The disc turns on a robot's wrist and carries the two cheeks between which a ball of 65 mm radius swings. Origin is the ball's centre, z the disc's axis.

- Drive hub at z −81: 26 mm bore, eight M4 on a 34 circle. Torque 87 N m at peak, bending 60 N m.
- Fixed ring below: 194 across, top at −72.5. It holds a lip seal, 180 by 187 by 4, from −77 to −73.
- Cheeks: feet at z −60, from x 56 on one side and −64 on the other. Each has M5 threads at x 72, y ±23 and x 82, y ±13, and a 9 mm lead hole at x 82.5, with an 11 by 2 O-ring round it in the foot.
- The fixed ring's four M5 cap screws, at (±32.9, ±61.8), must be reachable through the disc.

Leads come up through the hub to both cheeks. Dry air below, fresh water above. Two a year.

Everything passes this disc: torque, leads and a driver for the screws below. I use 7075-T6, turned from both ends, with seats and lead ways milled.

At 87 N m each M4 carries 87/(8 × 0.017) = 640 N. Held by friction at 0.15, that needs 4.3 kN of preload per screw.

The disc is 194 across, like the ring below, and runs 0.5 above it. Its seal land is 180 mm.

The ball dips into the disc, so a spherical dish of 67 mm radius gives it 2 mm of air. Lead ways are cut from the dry side, 7 deep. At the centre 3 mm of wall remains between them and the dish.

Cheek screws also enter from the dry side, with 11.5 mm of metal under their heads. Four 12 mm holes let a driver reach the ring's screws and are then plugged. The eight cheek screws and the four plugs pass from water to dry air, so all twelve are set in sealant.

The disc also has two rounded swellings, four blind holes and engraved zero marks.

CAD program (build123d, mm):

```python
"""Wrist disc."""

import math
from build123d import *

EDGE = 0.5  # lead-in on turned edges
FIT = 0.025  # radial play of a pilot, taken off the spigot
TICK_D, TICK_DEPTH = 2, 0.3  # zero marks, engraved with a ball mill
GAP = 0.5  # between the disc's steps and the cheeks
PITCH = {3: 0.5, 4: 0.7, 5: 0.8, 6: 1, 8: 1.25, 10: 1.5, 12: 1.75, 16: 2, 25: 1.5}
CLEARANCE = {3: 3.4, 4: 4.5, 5: 5.5, 6: 6.6, 8: 9, 10: 11}
CAP_HEAD = {3: 5.5, 4: 7, 5: 8.5, 6: 10, 8: 13, 10: 16, 12: 18}
FLAT_BOSS_PCD = 34
CROSS_BEARING = (50, 66, 8)
CROSS_Z = 2
COLLAR_R = 27
DISC_R, DISC_BACK, DISC_RIM, DISC_FACE, CHEEK_SEAT, DISC_SEAL = 97, -77, (-72, -64), -52, -60, (180, 187, 4)
DISC_BROW, DISC_FLAT_R = (92.5, CHEEK_SEAT + 0.5), 54
SWELL, SWELL_Z, DISC_HOLES = ((19, 44), (15, 66), (2, 88)), -65, (42, 72)
PITCH6_Z = -91
ACCESS_PLUG = 12
RING_SCREWS = [(x * 70 * math.sin(math.radians(28)), y * 70 * math.cos(math.radians(28))) for x in (-1, 1) for y in (-1, 1)]
CHEEK_SCREWS, CHEEK_CABLE = [(72, -23), (72, 23), (82, -13), (82, 13)], 82.5
CHEEK_WAY = 9  # the lead hole into each cheek
BIG_X = (56, 76, 99, 109)
SMALL_X = (64, 95)
BALL_R = 65


class Via(tuple):
    """A point on an arc between its two neighbours."""


def outline(points, edge=EDGE, plane=Plane.XZ):
    """A closed section. Square outer corners are broken by edge; a third number is a corner's own chamfer, or its radius if negative."""
    spots = [Vector(p[0], p[1]) for p in points]
    sense = math.copysign(1, sum(a.cross(b).Z for a, b in zip(spots, spots[1:] + spots[:1])))
    path = []
    for k, (point, p) in enumerate(zip(points, spots)):
        before, after = k - 1, (k + 1) % len(points)
        u, v = spots[before] - p, spots[after] - p
        angle = math.radians(u.get_angle(v))
        plain = p.X > 0 and not any(isinstance(points[i], Via) for i in (before, k, after))
        outer = plain and v.cross(u).Z * sense > 0 and angle < 1.8 and min(u.length, v.length) > 2.9 * edge
        size = point[2] if len(point) > 2 else edge * outer
        u, v = u.normalized(), v.normalized()
        if size > 0:
            path += [(p + u * size, False), (p + v * size, False)]
        elif size < 0:
            leg, rise = -size / math.tan(angle / 2), -size / math.sin(angle / 2) + size
            path += [(p + u * leg, False), (p + (u + v).normalized() * rise, True), (p + v * leg, False)]
        else:
            path.append((p, isinstance(point, Via)))
    with BuildSketch(plane) as section:
        with BuildLine():
            for (a, a_on_arc), (b, b_on_arc), (c, _) in zip(path, path[1:] + path[:1], path[2:] + path[:2]):
                if b_on_arc:
                    ThreePointArc(a, b, c)
                elif not a_on_arc and (b - a).length > 1e-6:
                    Line(a, b)
        make_face()
    return section.sketch


def turn(points, edge=EDGE, plane=Plane.XY, mode=Mode.ADD):
    """Revolves a half section of (radius, height) points about the plane's z axis."""
    revolve(outline(points, edge, Plane(plane.origin, plane.x_dir, -plane.y_dir)), Axis(plane.origin, plane.z_dir), mode=mode)


def block(x, y, z, mode=Mode.ADD):
    with Locations((sum(x) / 2, sum(y) / 2, sum(z) / 2)):
        Box(x[1] - x[0], y[1] - y[0], z[1] - z[0], mode=mode)


def pocket(place, length, width, radius, depth, above=0):
    with BuildSketch(Plane(place).offset(above)) as mouth:
        RectangleRounded(length, width, radius)
    extrude(mouth.sketch, -depth - above, mode=Mode.SUBTRACT)


def polar(radius, angle):
    return (radius * math.cos(math.radians(angle)), radius * math.sin(math.radians(angle)))


def at(x, y, z, way=(0, 0, 1)):
    """A place on a face; way points out of the metal."""
    return Location(Plane((x, y, z), x_dir=(0, 1, 0) if abs(way[0]) > 0.9 else Vector(1, 0, 0) - Vector(way) * way[0], z_dir=way))


def circle_of(pcd, count, z, way=1, start=None):
    start = 180 / count if start is None else start
    return [at(*polar(pcd / 2, start + 360 * k / count), z, (0, 0, way)) for k in range(count)]


def sunk(places, depth):
    return [p * Pos(0, 0, -depth) for p in places]


def drill(places, d, depth, above=0):
    with Locations(*sunk(places, -above)):
        Cylinder(d / 2, depth + above, align=(Align.CENTER, Align.CENTER, Align.MAX), mode=Mode.SUBTRACT)


def tap(places, size, depth, above=0):
    """A blind thread, drilled two pitches deeper."""
    drill(places, size, depth, above)
    drill(places, round(size - PITCH[size] + 0.01, 1), depth + 2 * PITCH[size])


def tick_line(first, second, angle, inset):
    """The path of the cutter's centre for a zero mark, between two corners of a turned section. The metal lies on the right."""
    a, b = Vector(*first), Vector(*second)
    way = (b - a).normalized()
    rise = Vector(-way.Y, way.X) * (TICK_D / 2 - TICK_DEPTH)
    return [Vector(*polar(p.X, angle), p.Y) for p in (a + way * inset + rise, b - way * inset + rise)]


def tick(line):
    r, length = TICK_D / 2, (line[1] - line[0]).length
    turn([(0, -r), Via(polar(r, -45)), (r, 0), (r, length), Via((polar(r, 45)[0], length + polar(r, 45)[1])), (0, length + r)], 0, Plane(line[0], z_dir=line[1] - line[0]), Mode.SUBTRACT)


def counterbore(places, size, depth, above):
    """places are the seats of the heads."""
    drill(places, CLEARANCE[size], depth)
    drill(places, CAP_HEAD[size] + (0.5 if size == 4 else 1), 0, above)


DOWN = (0, 0, -1)
QUARTERS = [(1, 1), (-1, 1), (-1, -1), (1, -1)]
CROSS_TOP = CROSS_Z + CROSS_BEARING[2]


def cheek_screws(side):
    return [at(side * x, y, DISC_BACK + 5.5, DOWN) for x, y in CHEEK_SCREWS]


DISC_BOSS = PITCH6_Z + CROSS_TOP
DISC_BACK_SIDE = [(0, DISC_BOSS - 3), (13 - FIT, DISC_BOSS - 3), (13 - FIT, DISC_BOSS), (COLLAR_R, DISC_BOSS), (COLLAR_R, DISC_BOSS + 0.6), (30, DISC_BOSS + 0.6, 0), (30, DISC_BACK), (DISC_SEAL[0] / 2, DISC_BACK), (DISC_SEAL[0] / 2, DISC_RIM[0]), (DISC_R, DISC_RIM[0])]
DISC_TICKS = [tick_line(DISC_BROW, (DISC_R, DISC_RIM[1]), angle, 1) for angle in (90, 270)]

with BuildPart() as disc:
    turn([*DISC_BACK_SIDE, (DISC_R, DISC_RIM[1]), DISC_BROW, (DISC_FLAT_R, DISC_FACE), (0, DISC_FACE)])
    for line in DISC_TICKS:
        tick(line)
    with BuildPart():  # the two swellings
        for side in (-1, 1):
            turn([(0, SWELL[0][1]), SWELL[0], Via(SWELL[1]), SWELL[2], (0, SWELL[2][1])], 0, Plane((0, 0, SWELL_Z), (0, 0, -1), (0, side, 0)))
        split(bisect_by=Plane.XY.offset(-70))
    Sphere(BALL_R + 2, mode=Mode.SUBTRACT)
    block((BIG_X[0] - GAP, 100), (-90, 90), (CHEEK_SEAT, 0), Mode.SUBTRACT)
    block((-100, -SMALL_X[0] + GAP), (-90, 90), (CHEEK_SEAT, 0), Mode.SUBTRACT)
    drill([at(0, 0, DISC_BOSS - 3, DOWN)], 20, 13)
    pocket(at(0, 0, DISC_BACK, DOWN), 60, 7, 3.45, 7, 8)
    tap(circle_of(FLAT_BOSS_PCD, 8, DISC_BOSS, -1), 4, 8.2)
    for side in (-1, 1):
        counterbore(cheek_screws(side), 5, 14, 6)
        pocket(at(side * 54, 0, DISC_BACK, DOWN), 68, 12, 5.9, 7, 8)
        drill([at(side * CHEEK_CABLE, 0, DISC_BACK, DOWN)], CHEEK_WAY, 20)
    drill([at(x, y, DISC_FACE) for x, y in RING_SCREWS], ACCESS_PLUG, 26)  # the driver's way to the fixed ring's screws
    drill([at(i * DISC_HOLES[0], j * DISC_HOLES[1], DISC_FACE) for i, j in QUARTERS], 6.6, 11.5)

result = disc.part
```
